- Middle gear in the wheel drive of a robot vacuum: it takes 3:1 from the gear before it and gives 3.33:1 to the next.
- Datum: its own fixed steel pin, 2 mm thick; z along the pin from the support under the gear. The support above it is at z 7.8.
- Driven by a PA6 pinion: module 0.5, 12 teeth, profile shift +0.3, 12 mm away, z -0.3 to 3.2.
- Drives a PA6 wheel: module 0.6, 40 teeth, shift -0.3, 15.6 mm away, z 3.8 to 7.5.
- That wheel's own pinion, 11.7 mm across, stands below it, up to z 3.8.
- Peak torque 0.037 N m, at about 725 rpm; greased, closed case.
- 200,000 a year.

Both partners are PA6, so I choose acetal: unlike plastics wear each other less than like ones. Wheel and pinion are one moulding, which needs no joint to carry the torque.

The ratios fix 36 teeth at module 0.5 and 12 at module 0.6. With 12 teeth a 20° pinion is undercut unless it is shifted by (17 - 12)/17 = 0.29, so it gets +0.3. The wheel gets -0.3 to match its driver and keep the centre distance. It is then 18.7 mm across and clears the neighbouring pinion by 0.4 mm.

At peak the small teeth carry 0.037/0.0036 = 10 N. Over 3.7 mm of contact that is 10/(3.7 × 0.6 × 0.3) = 15 MPa, which acetal bears. The wheel is 3 mm thick and the pinion 4.3 mm long. Together they leave 0.5 mm of end play, and the 2.14 mm bore runs freely on the pin.

The model, in FreeCAD:

```python
"""Second gear. z = 0 is where wheel and pinion meet, 3.2 above the support under the gear."""

import math

import FreeCAD as App
import Part
from FreeCAD import Vector

WHEEL_STAGES = [(0.5, 12, 30), (0.5, 12, 36), (0.6, 12, 40), (0.8, 12, 29)]  # module, pinion, wheel: 60 to 1
SHIFT, BACKLASH = 0.3, 0.16  # of the module
GEAR_LEVELS = [(2.7, 5.7), (6.2, 9.2), (9.8, 13.5)]  # bottom and top of the first, second and third gear's wheel, from a level 6 below the support under the second
PIN_D = 2  # gear pins


def tan(degrees):
    return math.tan(math.radians(degrees))


def polar(r, degrees):
    return Vector(r * math.cos(math.radians(degrees)), r * math.sin(math.radians(degrees)), 0)


def gear(module, teeth, shift):
    """Involute teeth of 20 degrees; each flank is one arc. A pinion has a tooth on the x axis, a wheel a gap opposite."""
    pitch = module * teeth / 2
    base, tip, root = pitch * math.cos(math.radians(20)), pitch + module * (1 + shift), pitch - module * (1.25 - shift)
    inv = lambda r: math.sqrt((r / base) ** 2 - 1) - math.acos(base / r)
    half = lambda r: math.degrees((math.pi / 2 + 2 * shift * tan(20) - BACKLASH / 2) / teeth + inv(pitch) - inv(max(r, base)))
    start = max(root, base)
    radii, step = (start, (start + tip) / 2, tip), 360 / teeth
    edges = []
    for k in range(teeth):
        mid = (180 + step / 2) * (shift < 0) + step * k
        gap = [polar(start, mid + half(start)), polar(start, mid + step - half(start))]
        if start > root:
            gap[1:1] = [polar(root, mid + half(start) + step * 0.06), polar(root, mid + step * 0.94 - half(start))]
        edges.append(Part.Arc(*[polar(r, mid - half(r)) for r in radii]).toShape())
        edges.append(Part.LineSegment(polar(tip, mid - half(tip)), polar(tip, mid + half(tip))).toShape())
        edges.append(Part.Arc(*[polar(r, mid + half(r)) for r in reversed(radii)]).toShape())
        edges.extend(Part.makePolygon(gap).Edges)
    return Part.Face(Part.Wire(edges))


GEAR_BORE = PIN_D + 0.14


def cluster(wheel, thick, small, long):
    """A wheel (module, teeth) from z = 0 down, and a pinion from z = 0 up."""
    lower = gear(*wheel, -SHIFT).extrude(Vector(0, 0, thick)).translated(Vector(0, 0, -thick))
    upper = gear(*small, SHIFT).extrude(Vector(0, 0, long))
    bore = Part.makeCylinder(GEAR_BORE / 2, thick + long, Vector(0, 0, -thick))
    return lower.fuse(upper).cut(bore).removeSplitter()


def wheel_cluster(k, thick, long):
    return cluster(WHEEL_STAGES[k][::2], thick, WHEEL_STAGES[k + 1][:2], long)


def make_second_gear():
    return wheel_cluster(1, GEAR_LEVELS[1][1] - GEAR_LEVELS[1][0], GEAR_LEVELS[2][1] - GEAR_LEVELS[1][1])


result = make_second_gear()
Part.show(result)
```
